A drone's battery pack slides into its tail like a drawer. Design the lower part of the pack's case, with a way to lock and release it by thumb. Datum: the bay's floor z 0, craft's centre line, y forward; mm.

- Contents: pouch cell 24 x 50 x 7, rear end y −33, with a 3 mm circuit board ahead of it.
- Bay: rails 26.9 apart and 1.3 high on the floor, 27.2 clear above them; front wall y 24.5 at the floor, leaning 1° forward. The tail is open; the pack may reach y −43.
- A flat lid, welded on by ultrasound, has its underside at z 8.9.
- A connector 2.7 high, top level with the rim, is held by its 6.4 wide waist in the front wall.
- Lock: under the tail the belly has a notch 16 wide, down to z −6. It ends in a 1 mm wall at y −24.4, lowered to z −4.2 over a width of 9.6. The bay's floor above this wall has its underside at z −1 and ends at y −35.8.
- The cell must not be reachable.
- 200,000 a year.

The cell leaves little room between the rails, so the walls are 0.95 mm, moulded in ABS, which welds well. A ridge 0.5 mm wide and 0.3 mm high round the rim melts first and joins the lid. It breaks off at the connector's notch, which the connector fills but doesn't seal. The floor is closed all over.

For the lock I fold a tab under the tail end and let it bend, which saves a separate catch and spring. Its tongue passes over the low wall, and a hook drops 0.65 mm behind it. The hook is 14.5 mm from the bend, so 2.6° of lift frees it. The root is 1.2 mm thick and 4.4 mm tall. A hard press lifts the tab 7.3°, until the tongue meets the bay's floor: the strain is then about 0.6 x 0.127 / 4.4 = 1.7%, which ABS should stand, but with little in hand; its life is to be tested. Out of the bay, only the pack's own floor stops the tongue, 3.05 mm above it and 16.1 mm from the bend: that is 10.9°, and 0.6 x 0.189 / 4.4 = 2.6%, which can whiten or crack ABS. So the tongue's tip must get a pad 1 mm high on top. The tab then stops at 7.3° out of the bay, and in it at 1.05 / 16.1 = 0.065, or 3.7°, which still frees the hook.

An oval dish with three ribs gives the thumb a grip. The space between tab and floor can't be drawn straight, so two slides form it. Two-sided tape holds the cell, and two small stops 0.4 mm behind it keep it from sliding back.

The model, in CadQuery:

```python
"""Battery tray. The bay's floor, z 0 in the brief, lies at z -8.5 here."""

import math
import cadquery as cq

WALL, THIN_WALL = 1, 0.95
DRAFT = 1
PLAY = 0.15  # a side, where mouldings slide on each other
SIDES = (1, -1)
TUB_Z = -9.5  # underside of the bay's floor
BAY_Z = TUB_Z + WALL
BELLY_Z = -14.5
THUMB_NOTCH_Y = -24.4
CATCH_Z = -12.7
PACK_Z, PACK_KNEE_Z, PACK_SEAM_Z = BAY_Z, -1.8, 0.4
PACK_BOTTOM = [(13.3, 24.4, 1), (13.3, -35.2, 5), (8.4, -38.3, 3)]
PACK_KNEE = [(13.41, 24.51, 1.1), (13.41, -39.7, 1.8), (6.2, -40.9, 13)]
PACK_TOP = [(13.45, 24.55, 1.1), (13.45, -40.1, 1.5), (6, -41.2, 14)]
PACK_TOP_Z = PACK_SEAM_Z + WALL
CELL_REAR_Y = -33
DIRECTOR = (0.5, 0.3)  # energy director of the ultrasonic weld: width, height
TAB_X, TAB_FRONT_Y, TAB_THICKNESS, TAB_ROOT_Y = 7.4, -26.8, 1.6, -37.4
TAB_SPRING_Y = -37.1  # inner face of the tab's root
DISH_SIZE, DISH_Y, DISH_DEPTH, DISH_RIBS, DISH_RIB_PITCH = (6.8, 4), -31.5, 0.7, 3, 2.1
TONGUE_X, TONGUE_TIP_Y = 4.4, -21.6
SOCKET_BODY = (8, 4.4, 2.7)
SOCKET_NECK_X = 3.2
SOCKET_Z = PACK_SEAM_Z - SOCKET_BODY[2]


def plan(corners, z, inset=0):
    """A level wire through corners (x, y, radius), drawn in by inset."""
    points = [cq.Vector(x, y, z) for x, y, _ in corners]
    turn = math.copysign(1, sum(a.cross(b).z for a, b in zip(points, points[1:] + points[:1])))
    runs = []
    for k, (_, _, radius) in enumerate(corners):
        before = (points[k] - points[k - 1]).normalized()
        after = (points[(k + 1) % len(points)] - points[k]).normalized()
        corner = points[k] + cq.Vector(0, 0, turn).cross(before + after) * (inset / (1 + before.dot(after)))
        if radius:
            radius = max(radius - math.copysign(1, turn * before.cross(after).z) * inset, 0.2)
            half = before.getAngle(after) / 2
            reach, bulge = radius * math.tan(half), radius / math.cos(half) - radius
            runs.append([corner - before * reach, corner + (after - before).normalized() * bulge, corner + after * reach])
        else:
            runs.append([corner])
    edges = []
    for run, following in zip(runs, runs[1:] + runs[:1]):
        if len(run) == 3:
            edges.append(cq.Edge.makeThreePointArc(*run))
        edges.append(cq.Edge.makeLine(run[-1], following[0]))
    return cq.Wire.assembleEdges(edges)


def both(half):
    return [*half, *((-x, y, r) for x, y, r in reversed(half))]


def lean(height, angle=DRAFT):
    return abs(height) * math.tan(math.radians(angle))


def drafted(corners, z0, z1):
    """Two sections for a loft that narrows from z0 to z1."""
    return [plan(corners, z0), plan(corners, z1, lean(z1 - z0))]


def loft(sections):
    return cq.Workplane(obj=cq.Solid.makeLoft(sections, True))


def side_profile(points, half_width):
    """A section (y, z) in the middle plane of the craft, extruded to both sides."""
    return cq.Workplane("YZ", origin=(-half_width, 0, 0)).polyline(points).close().extrude(2 * half_width)


def pack_sections(depth=0):
    return [
        plan(both(PACK_BOTTOM), PACK_Z + depth, depth),
        plan(both(PACK_KNEE), PACK_KNEE_Z, 1.05 * depth),
        plan(both(PACK_TOP), PACK_SEAM_Z, 1.05 * depth),
    ]


SOCKET_Y = PACK_TOP[0][1]


def director():
    (width, height), middle = DIRECTOR, THIN_WALL / 2
    outer, inner = (
        loft([plan(both(PACK_TOP), z, middle + way * half) for z, half in ((PACK_SEAM_Z, width / 2), (PACK_SEAM_Z + height, 0.03))])
        for way in (-1, 1)
    )
    return outer.cut(inner)


root_y, tab_top, tongue_z = PACK_BOTTOM[2][1], BELLY_Z + TAB_THICKNESS, CATCH_Z + PLAY
hook_y, hook_z = THUMB_NOTCH_Y + WALL + PLAY, BELLY_Z + WALL + PLAY
tab = [(root_y, PACK_Z), (TAB_ROOT_Y, BELLY_Z), (TAB_FRONT_Y, BELLY_Z), (TAB_FRONT_Y, tab_top), (TAB_SPRING_Y + 0.65, tab_top), (TAB_SPRING_Y, PACK_Z)]
tongue = [(TAB_FRONT_Y - 0.5, tab_top - 0.6), (TAB_FRONT_Y + 1.7, tab_top - 0.6), (TAB_FRONT_Y + 2, tongue_z), (hook_y, tongue_z)]
tongue += [(hook_y, hook_z), (hook_y + 0.3, hook_z), (TONGUE_TIP_Y, tongue_z + 0.1), (TONGUE_TIP_Y, tongue_z + 1)]  # the hook
tongue += [(TAB_FRONT_Y + 0.6, tongue_z + 1), (TAB_FRONT_Y - 1.2, tab_top), (TAB_FRONT_Y - 1.2, tab_top - 0.6)]

tray = (
    side_profile(tab, TAB_X + 1)
    .edges(cq.selectors.NearestToPointSelector((0, TAB_ROOT_Y, BELLY_Z)))
    .fillet(1.6)
    .edges(cq.selectors.NearestToPointSelector((0, TAB_SPRING_Y + 0.65, tab_top)))
    .fillet(0.5)
    .intersect(loft(drafted(both([(TAB_X, TAB_FRONT_Y + 0.1, 2.6), (TAB_X, -40, 0)]), PACK_Z, BELLY_Z)))
    .union(side_profile(tongue, TONGUE_X))
)

# Oval thumb dish with its ribs
dish = (
    cq.Workplane("XY", origin=(0, DISH_Y, BELLY_Z))
    .ellipse(*DISH_SIZE)
    .workplane(offset=DISH_DEPTH)
    .ellipse(0.8 * DISH_SIZE[0], 0.8 * DISH_SIZE[1])
    .loft()
)
tray = tray.cut(dish)
for k in range(DISH_RIBS):
    y = DISH_Y + DISH_RIB_PITCH * (k - (DISH_RIBS - 1) / 2)
    rib = [(y - 0.8, BELLY_Z + DISH_DEPTH), (y - 0.22, BELLY_Z + 0.05), (y + 0.22, BELLY_Z + 0.05), (y + 0.8, BELLY_Z + DISH_DEPTH)]
    tray = tray.union(side_profile(rib, DISH_SIZE[0] + 0.1))

tray = tray.union(loft(pack_sections())).cut(loft(pack_sections(THIN_WALL)))

# The energy director round the rim, drawn as moulded: the weld melts it into the lid; and the socket's notch
socket_notch = cq.Workplane("XY", origin=(0, SOCKET_Y - 2, SOCKET_Z)).box(
    2 * SOCKET_NECK_X, 3, PACK_TOP_Z - SOCKET_Z, centered=(True, False, False)
)
tray = tray.union(director()).cut(socket_notch)

# Stops at the cell's rear end
stop_y0, stop_y1 = -36.9, CELL_REAR_Y - 0.4
stops = (
    cq.Workplane("XY", origin=(0, 0, PACK_Z + THIN_WALL / 2))
    .pushPoints([(side * (TAB_X + 1), (stop_y0 + stop_y1) / 2) for side in SIDES])
    .rect(1, stop_y1 - stop_y0)
    .extrude(3 - THIN_WALL / 2, taper=DRAFT)
)
tray = tray.union(stops)

result = tray
```
